This wall closes the front of a leaf blower's scroll casing and carries a removable inlet plate, through which a 406 mm impeller with four paddles at 90 degrees must come out while the casing stays on the engine. Measured from the shaft axis, the casing's 3 mm wrap, welded to the wall's back, has its outside at 225 mm radius on the left, top and bottom, then widens on a 265 mm radius about a point 5 mm right and 40 mm up, to a straight side 270 mm right that runs up to the outlet; a loose wear liner inside it leaves at least 214 mm radius free. The inlet plate is held by M8 nuts worked from outside, the leaf stream passes behind the wall, and 1,200 are needed a year.

The impeller has to pass, so the opening is 420 mm, 7 mm clear all round. That leaves a rim only 18 mm wide at the left, too narrow for fasteners outside the liner.

I use headed M8 weld studs on a 205 mm radius. Their 14 mm heads end at 212 mm, at least 4 mm short of the liner. Each of these seven studs needs metal under its head, so a lug of 13 mm radius reaches into the opening. The lugs stand at multiples of 45 degrees, and the paddles, turned 22.5 degrees from them, pass between. Two more studs sit in solid metal by the outlet.

The outline stands 3 mm outside the wrap as a land for the weld. The wall is laser cut from 3 mm S355, with 8.3 mm holes that place the studs.

CAD program (OpenSCAD, mm):

```openscad
// Front wall.

$fn = 360;

WALL = 3;
SCROLL_R = 225;
THROAT_R = 265;
SCROLL_FLAT = 5;
LAND = 3;
SCROLL_TOP = SCROLL_R + LAND;
OPENING_R = 210;  // the paddles pass between the lugs
STUD_R = 205;
LUG_R = 13;
STUD_HOLE = 8.3;
OUTLET_STUDS = [[95, 210], [255, 210]];
STUDS = concat(
    [for (a = [90 : 45 : 360]) STUD_R * [cos(a), sin(a)]],
    OUTLET_STUDS
);

function arc(centre, r, start, end) =
    [for (a = [start : 360 / $fn : end]) centre + r * [cos(a), sin(a)]];

module side_wall() {
    radius = THROAT_R + LAND;
    right = SCROLL_FLAT + radius;
    throat_y = THROAT_R - SCROLL_R;
    polygon(concat(
        [[right, SCROLL_TOP]],
        arc([0, 0], SCROLL_TOP, 90, 270),
        arc([SCROLL_FLAT, throat_y], radius, 270, 360)
    ));
}

module lugs() {
    for (p = STUDS) translate(p) circle(r = LUG_R);
}

module opening() {
    difference() {
        circle(r = OPENING_R);
        lugs();
    }
}

linear_extrude(WALL)
    difference() {
        side_wall();
        opening();
        for (p = STUDS) translate(p) circle(d = STUD_HOLE);
    }
```
